At the rear of a field rover a welded steel guard stands over a computer. This piece is the foot of one side, lying flat on the 15 mm plywood deck.

Datum is its front end. A 20 mm square post stands on it from 0 to 20 mm. A sloping brace of the same section lands between 242 and 264 mm. Both are mild steel with 2 mm walls. At the top they stand 131 mm apart, welded to a bar of the same tube. The deck may be drilled anywhere below the piece, and M6 bolts come up through it; nuts must be reached with a spanner from above.

Someone leaning on the guard pushes it lengthwise with 500 N at 340 mm height, half of it on each side. The guard comes off when the computer is changed. It is painted and stands in the rain. Ten a year.

Post and brace are 20 mm square, so the sill is the same 20 x 20 x 2 mm S235 tube. The widths match for welding, and the shop saws one stock size. It is 267 mm long, 3 mm past the brace's foot.

Two 7 mm holes go straight through for M6 bolts, 40 and 215 mm from the front. Each leaves at least 20 mm from the nut's centre to the nearest upright, so a spanner fits. Placing them near the uprights also keeps the bending low.

Leaning gives 250 N x 340 mm = 85 N m on each side. Post and brace don't meet at the top, so the welded frame sways a little and each foot passes about 13 N m of bending into the sill. The other 59 N m become 243 N up and down, as the feet are 243 mm apart. The brace acts 38 mm beyond its bolt, so 9 + 13 = 22 N m bend the tube, about 47 MPa at the hole, a fifth of the steel's 235. A flat bar would be simpler to bolt but would flex on the plywood.

CAD program (CadQuery, mm):

```python
"""Guard sill. The origin is the middle of the tube, 133.5 mm behind its front end and 10 mm above the deck; y points to the rear."""

import cadquery as cq

GUARD_TUBE = 20
GUARD_WALL = 2
GUARD_BASE = 267
GUARD_BOLT_YS = (40, 215)


def box_tube(width, height, wall, length, corner=None):
    corner = corner or 2 * wall
    outer = cq.Workplane("XY").box(width, length, height).edges("|Y").fillet(corner)
    bore = (
        cq.Workplane("XY")
        .box(width - 2 * wall, length, height - 2 * wall)
        .edges("|Y")
        .fillet(corner - wall)
    )
    return outer.cut(bore)


def guard_tube(length):
    return box_tube(GUARD_TUBE, GUARD_TUBE, GUARD_WALL, length)


def make_guard_sill():
    holes = (
        cq.Workplane("XY")
        .pushPoints([(0, y - GUARD_BASE / 2) for y in GUARD_BOLT_YS])
        .circle(7 / 2)
        .extrude(GUARD_TUBE, both=True)
    )
    return guard_tube(GUARD_BASE).cut(holes)


result = make_guard_sill()
```
